- This part forms the ends and outer side of a tank on a slope machine. One tank holds fuel, the other hydraulic oil, on opposite flanks of the machine.
- Datum: the outer face of a flat vertical back plate, and the tank's rear end. The tank may be 760 mm long.
- Floor and lid are 414 mm apart. They are flat plates, cut to whatever outline this part takes.
- A body panel stands 124 mm out from the datum.
- At floor level, a frame foot begins 98 mm out at 20 mm from the rear end, and recedes to 151 mm out at 220 mm.
- Each tank must hold at least 28 L.
- Load: liquid up to the lid, about 3.5 kPa at the floor on level ground and about 7 kPa at the low end when the machine stands nose up or down on a 50-degree slope, plus sloshing and vibration. All joints must be oil-tight.
- 250 machines a year, one wall for each tank.

One strip of 2 mm DC01, folded, makes both ends and the outer side, so the only upright seams are the two at the back plate. A moulded tank would need a tool, which 500 pieces a year hardly repay.

The strip leaves the back plate 78 mm deep at the rear, clear of the frame foot. It widens to 118 mm in the middle, 6 mm inside the body panel, and narrows again to 78 mm at the front. The inside area is about 74,600 mm², which at 414 mm height gives 30.9 L.

The shallow folds also break up the side. A single flat would be 760 mm long; the longest facet is 273 mm, so the thin sheet drums less.

Top and bottom edges are plain and alike. The same piece, turned upside down, therefore fits the tank on the other flank. All bends have a 3 mm inner radius and run parallel, which suits a press brake.

CAD program (CadQuery, mm):

```python
"""Tank wall. The back plate's outer face is at x = 244, the tank's rear end at y = -520, and z = 0 is at half the wall's height."""

import cadquery as cq

FRAME_IN, FRAME_T = 232, 8
FRAME_OUT = FRAME_IN + FRAME_T
DECK_Z = 350
TANK_TOP, TANK_T, TANK_BACK_T, TANK_END_T = 770, 2, 4, 3
TANK_X = FRAME_OUT + TANK_BACK_T
TANK_PLAN = [(TANK_X, -520), (322, -520), (322, -380), (362, -110), (362, 130), (322, 240), (TANK_X, 240)]
BEND_R = 3  # inner radius

TANK_WALL_H = TANK_TOP - DECK_Z - 2 * TANK_END_T

# The outer form; the bend at y = -380 goes the other way
wall = cq.Workplane("XY").polyline(TANK_PLAN).close().extrude(TANK_WALL_H / 2, both=True)
wall = (
    wall.edges("|Z and (not <X)")
    .filter(lambda e: abs(e.Center().y + 380) > 1)
    .fillet(BEND_R + TANK_T)
)
wall = wall.edges(cq.selectors.NearestToPointSelector((322, -380, 0))).fillet(BEND_R)

# Hollow, and open towards the back plate
wall = wall.faces(">Z").wires().toPending().offset2D(-TANK_T).cutBlind(-TANK_WALL_H)
opening = (
    cq.Workplane("XY")
    .box(2 * TANK_T, 760 - 2 * TANK_T, TANK_WALL_H)
    .translate((TANK_X, -140, 0))
)

result = wall.cut(opening)
```
